We need the small panel that carries the main switch and the charging socket in the side wall of a floor robot. It drops from above into two upright guides, 38.2 mm apart and about 2 mm deep, and stands on a ledge; a rib of the top cover stops it 34 mm higher. Take the middle of the ledge as datum. The wall in front is open for 16 mm to each side, from 2.5 mm up.

The rocker switch snaps into a cut-out 8.5 wide and 13.5 high; its bezel is 10.5 by 15, and its barbs spring out 1.8 mm behind the bezel. The socket has an M8 thread, a 10 mm flange and a nut 13 across flats. Both sit 17 mm up. A finger presses with about 10 N. Indoor use, 100,000 a year.

Guides and cover already hold the panel, so it needs no screws and can be a flat plate: 38 by 34 mm, moulded in ABS. The switch's barbs set the thickness at 1.8 mm.

The switch sits 7 mm to one side of the middle and the socket 8 mm to the other. Bezel and flange then stay inside the 32 mm opening with 4.7 mm between them, and the nut behind clears the switch body and the guides. The socket's hole is 8.2 mm for its M8 thread.

With 10 N in the middle of a 38 mm span, the bending moment is 95 N mm. Beside the cut-out 20.5 mm of height remains, which gives 95 / (20.5 × 1.8² / 6) = 9 MPa, low for ABS. The corners have a radius of 0.8 mm, so they slide into the guides without catching.

CAD program (build123d, mm):

```python
"""Switch panel. Slides down into the right wall; cut-out 13.5 x 8.5 for the rocker switch, hole for the M8 socket. Drawn lying on its inner face: y is up, z points out of the robot"""

import math
from build123d import *

DRAFT = 0.6
SEAM_Z = 61
PANEL_W = 38
PANEL_T = 1.8
PANEL_Z = 27
ROCKER_AT, SOCKET_AT, SOCKET_HOLE = (-7, 17), (8, 17), 8.2  # on the switch panel
ADD, CUT = Mode.ADD, Mode.SUBTRACT
FAR = 400


def oblong(x0, x1, y0, y1, radius=0):
    with BuildSketch() as sketch:
        with Locations(((x0 + x1) / 2, (y0 + y1) / 2)):
            Rectangle(abs(x1 - x0), abs(y1 - y0))
        if radius:
            fillet(sketch.vertices(), radius)
    return sketch.sketch


def plate(width, depth, radius=0, at=(0, 0)):
    return oblong(at[0] - width / 2, at[0] + width / 2, at[1] - depth / 2, at[1] + depth / 2, radius)


def discs(diameter, points=((0, 0),)):
    with BuildSketch() as sketch:
        with Locations(*[tuple(p[:2]) for p in points]):
            Circle(diameter / 2)
    return sketch.sketch


def drawn(sketch, root, tip, draft=DRAFT, on=Plane.XY):
    """The solids of a sketch, extruded between two levels of a plane, their sides leaning in toward the tip."""
    solids = []
    for face in sketch.faces():
        solid = Solid.extrude(face.moved(Location((0, 0, root))), (0, 0, tip - root))
        if draft:
            sides = [f for f in solid.faces() if abs(f.normal_at().Z) < 0.5]
            solid = solid.draft(sides, Plane((0, 0, root), z_dir=(0, 0, tip - root)), draft)
        solids.append(solid.moved(on.location))
    return solids


def level_edges(shape, z):
    return shape.edges().filter_by(lambda edge: all(abs(edge.position_at(t).Z - z) < 0.001 for t in (0, 0.5, 1)))


def rooted(solid, z, radius):
    """A wall or boss that starts at the level z, with a fillet all round its root."""
    slab = drawn(plate(2 * FAR, 2 * FAR), z, z - math.copysign(1, solid.center().Z - z), 0)[0]
    standing = (slab + solid).solid()
    return (standing.fillet(radius, level_edges(standing, z).filter_by(lambda edge: edge.length < 2 * FAR - 1)) - slab).solid()


def rise(sketch, root, tip, mode=ADD, draft=DRAFT, on=Plane.XY, pair=False, radius=0):
    """Extrude with draft; pair repeats the feature on the left side, and radius rounds its root."""
    solids = [rooted(s, root, radius) if radius else s for s in drawn(sketch, root, tip, draft, on)]
    add(solids + [s.mirror(Plane.YZ) for s in solids if pair], mode=mode)


def bore(diameter, points, mouth, floor, on=Plane.XY):
    """Cored pin holes."""
    rise(discs(diameter, points), mouth, floor, CUT, 0, on)


PANEL_H = SEAM_Z - PANEL_Z

with BuildPart() as panel:
    rise(oblong(-PANEL_W / 2, PANEL_W / 2, 0, PANEL_H, 0.8), 0, PANEL_T)
    rise(plate(8.5, 13.5, at=ROCKER_AT), PANEL_T, 0, CUT, 0)
    bore(SOCKET_HOLE, [SOCKET_AT], 0, PANEL_T)

result = panel.part
```
